The dome is the cap on a jug's stopper: the hand turns the stopper by it, and it holds the thumb lever's pivot. Zero is the stopper's flat top; x points to the handle.

The stopper's rim is 64.8 mm across and 1.5 mm thick, with a 0.5 mm bevel below. It has eight notches 1.8 mm wide, from 29.8 mm radius outward, at ±25, 65, 105 and 140 degrees from x. The collar round it ends at −3.7 and is 70.4 mm across.

The lever has a hub 11 mm wide and 3.8 mm pivot pins, 16 mm over their ends, at x = −25 and 2.3 up. It leaves toward the handle, 16 mm wide, and must stop after swinging 7 degrees down; its underside is then 0.3 up where it crosses your wall. It must also stop 1.5 degrees above rest, where the step in its top, at x = 19.4, meets your roof. Pressing it lifts the pivot with 26 N. The hand turns with up to 2.5 N m. Warm, steamy, washed often. 200,000 a year.

A smooth cap with inner detail is a job for injection moulding, in black PP with a 2 mm wall. It is 69.6 mm across and 21 mm high, and ends 1 mm above the collar.

Eight keys, 1.4 mm wide, enter the notches. At 2.5 N m each bears about 10 N, and their uneven angles let the dome go on one way only.

Two forks sit over the pivot pins and hold them down, with the stopper's top closing the notches from below. A slot 16.5 mm wide lets the lever out; its sill, 0.3 mm up, ends the stroke, and its inner end, at x = 19.5, stops the lever's rise.

A snap bead hooks 0.5 mm under the stopper's rim. Its catch is a 45 degree ramp, since a square one couldn't be stripped off the core, and this keeps the mould to two plates. The price is less hold against the 26 N, so first samples must be pulled hot.

The part in FreeCAD (millimetres):

```python
"""Dome. Heights are from 24.7 mm below the stopper's flat top, which lies at DECK_Z."""

import math

import FreeCAD as App
import Part
from FreeCAD import Vector

WALL, RIB_T, DRAFT, PLAY, BARB = 2, 1.4, 1, 0.2, 0.5
CUP_R = 28
DECK_R = 32.4
DECK_Z = 24.7
DECK_T = 1.5
DOME_R, DOME_Z, DOME_TOP, CROWN_R, CROWN_ARC = 34.8, 22, 43, 58, 24.5
SLOT_X, SLOT_Z = 19.5, 25
KEY_ANGLES = [side * angle for angle in (25, 65, 105, 140) for side in (1, -1)]  # so that the dome fits one way only
KEY_R, FORK_L = 30, 14
PIVOT_X = -25
PIVOT_Z = 27
PIVOT_D = 4
HUB_W = 11
FORK_PITCH = HUB_W + 2 * PLAY + RIB_T
LEVER_W = 16

ORIGIN, Z_AXIS = Vector(0, 0, 0), Vector(0, 0, 1)


def at_keys():
    outwards = App.Placement(Vector(DECK_R, 0, 0), App.Rotation())
    return [App.Placement(ORIGIN, App.Rotation(Z_AXIS, angle)) * outwards for angle in KEY_ANGLES]


def rectangle(length, width, z):
    x, y = length / 2, width / 2
    return Part.makePolygon([Vector(-x, -y, z), Vector(x, -y, z), Vector(x, y, z), Vector(-x, y, z), Vector(-x, -y, z)])


def drafted_ribs(places, length, width, z):
    """Ribs from z to the dome's top, which widen upwards with sharp corners."""
    height = DOME_TOP - z
    growth = 2 * height * math.tan(math.radians(DRAFT / 2))
    rib = Part.makeLoft(
        [rectangle(length, width, z), rectangle(length + growth, width + growth, DOME_TOP)], True, True
    )
    ribs = []
    for place in places:
        placed = rib.copy()
        placed.Placement = place
        ribs.append(placed)
    return ribs


def dome_solid(wall=0):
    def crown(angle):
        r, a = CROWN_R - wall, math.radians(angle)
        return Vector(r * math.sin(a), 0, DOME_TOP - CROWN_R + r * math.cos(a))

    top, shoulder = crown(0), crown(CROWN_ARC)
    rim, base = Vector(DOME_R - wall, 0, DOME_Z), Vector(0, 0, DOME_Z)

    # the side's arc starts tangent to the crown
    inward = (Vector(0, 0, DOME_TOP - CROWN_R) - shoulder).normalize()
    chord = rim - shoulder
    radius = chord.dot(chord) / (2 * chord.dot(inward))
    centre = shoulder + inward * radius
    middle = centre + ((shoulder + rim) * 0.5 - centre).normalize() * radius

    profile = Part.Wire([
        Part.Arc(top, crown(CROWN_ARC / 2), shoulder).toShape(),
        Part.Arc(shoulder, middle, rim).toShape(),
        Part.makeLine(rim, base),
        Part.makeLine(base, top),
    ])
    return Part.Face(profile).revolve(ORIGIN, Z_AXIS, 360)


def slot_outline(z):
    """The slot's outline at height z, open-ended beyond the dome's rim."""
    growth = (z - SLOT_Z) * math.tan(math.radians(DRAFT))
    r = 1 + growth
    x, y = SLOT_X - growth, (LEVER_W + 0.5) / 2 + growth
    end = SLOT_X + DOME_R
    k = r * (1 - math.sqrt(0.5))
    return Part.Wire([
        Part.makeLine(Vector(end, -y, z), Vector(end, y, z)),
        Part.makeLine(Vector(end, y, z), Vector(x + r, y, z)),
        Part.Arc(Vector(x + r, y, z), Vector(x + k, y - k, z), Vector(x, y - r, z)).toShape(),
        Part.makeLine(Vector(x, y - r, z), Vector(x, r - y, z)),
        Part.Arc(Vector(x, r - y, z), Vector(x + k, k - y, z), Vector(x + r, -y, z)).toShape(),
        Part.makeLine(Vector(x + r, -y, z), Vector(end, -y, z)),
    ])


under, lip, ramp = DECK_Z - DECK_T - 0.05, DECK_R - BARB, DECK_R + 0.5

# two forks for the lever, and ribs that rest on the stopper's flat top
at_forks = [App.Placement(Vector(PIVOT_X - WALL, side * FORK_PITCH / 2, 0), App.Rotation()) for side in (-1, 1)]
forks = drafted_ribs(at_forks, FORK_L, RIB_T - 0.1, DECK_Z)
wall_ribs = drafted_ribs(at_keys(), 2 * (DECK_R - CUP_R + WALL), RIB_T - 0.1, DECK_Z)
keys = drafted_ribs(at_keys(), 2 * (DECK_R - KEY_R), RIB_T, under)
# the forks' notches hold the trunnions down
notch_r, notch_z = (PIVOT_D + PLAY) / 2, PIVOT_Z - PLAY / 2
left, right = PIVOT_X - notch_r, PIVOT_X + notch_r
notch = Part.Wire([
    Part.Arc(
        Vector(left, -LEVER_W, notch_z), Vector(PIVOT_X, -LEVER_W, notch_z + notch_r), Vector(right, -LEVER_W, notch_z)
    ).toShape(),
    Part.makeLine(Vector(right, -LEVER_W, notch_z), Vector(right, -LEVER_W, DOME_Z)),
    Part.makeLine(Vector(right, -LEVER_W, DOME_Z), Vector(left, -LEVER_W, DOME_Z)),
    Part.makeLine(Vector(left, -LEVER_W, DOME_Z), Vector(left, -LEVER_W, notch_z)),
])
notches = Part.Face(notch).extrude(Vector(0, 2 * LEVER_W, 0))
ribs = forks[0].multiFuse(forks[1:] + wall_ribs + keys).removeSplitter()
ribs = ribs.cut(notches).common(dome_solid(WALL / 2))

# snap bead, with a 45 degree catch so that it strips off the core
bead_points = [
    (lip, under),
    (ramp, under + ramp - lip),
    (ramp, DOME_Z),
    (DECK_R + PLAY, DOME_Z),
    (lip, under - 0.3),
    (lip, under),
]
bead = Part.Face(Part.makePolygon([Vector(x, 0, z) for x, z in bead_points])).revolve(ORIGIN, Z_AXIS, 360)

# the slot's two ends stop the lever
slot = Part.makeLoft([slot_outline(SLOT_Z), slot_outline(DOME_TOP)], True, True)

dome = dome_solid()
rim_edges = [edge for edge in dome.Edges if edge.BoundBox.ZMax < DOME_Z + 0.1]
dome = dome.makeFillet(0.5, rim_edges)
result = dome.cut(dome_solid(WALL)).fuse(ribs).fuse(bead).cut(slot).removeSplitter()
Part.show(result)
```
